The lid of a vacuum waste tank just lies in place and is lifted off every day; this seal keeps the air out. The tank's mouth is 102 by 268 mm with 12 mm corner radii, in a flat plastic top that may be a little wavy. A debris basket's rim covers the first 4.5 mm outside the mouth's edge, and a surrounding shell begins 13.4 mm outside it. With the lid down, its two sealing ribs, 5.9 and 12.1 mm outside the mouth's edge, stop 3.4 mm above the tank. Apart from the lid's own weight, only suction of up to 9 kPa holds it shut. Dirty water and detergent; 1,000 a year.

With no latch, little more than suction closes the seal, so it must be soft. The area inside it is about 30,900 mm², and 9 kPa on that gives 278 N. Spread over the gasket's 6,200 mm² this is only 45 kPa. Solid rubber would hardly give; closed-cell EPDM foam does, and takes up no water.

It is 5 mm thick and is squeezed to 3.4 mm, or by 32%. That follows a wavy top and still seals where the tank is a millimetre low.

The ring runs from 5 to 13 mm outside the mouth. It clears the basket's rim by 0.5 mm and the shell by 0.4 mm, and its 8 mm of width puts both ribs on foam. The corners follow the mouth's. A flat ring like this is cut in one stroke with a steel-rule die, and it is bonded to the lid so that it comes away with it for rinsing.

CAD program (OpenSCAD, mm):

```openscad
// Lid gasket.

$fn = 96;

MOUTH = [[66, 134], [-36, 134]];  // the left half's corners, from front to rear
MOUTH_R = 12;
GASKET = [5, 13];  // the gasket lies between these distances from the mouth
GASKET_T = 5;

// The outline whose left half is given from front to rear.
function whole(half) = concat(
    half,
    [for (i = [len(half) - 1 : -1 : 0]) [half[i][0], -half[i][1]]]
);

// The mouth with its rounded corners, moved outward by distance.
module outline(distance) {
    offset(r = MOUTH_R + distance)
        offset(delta = -MOUTH_R)
            polygon(whole(MOUTH));
}

module gasket() {
    linear_extrude(GASKET_T)
        difference() {
            outline(GASKET[1]);
            outline(GASKET[0]);
        }
}

gasket();
```
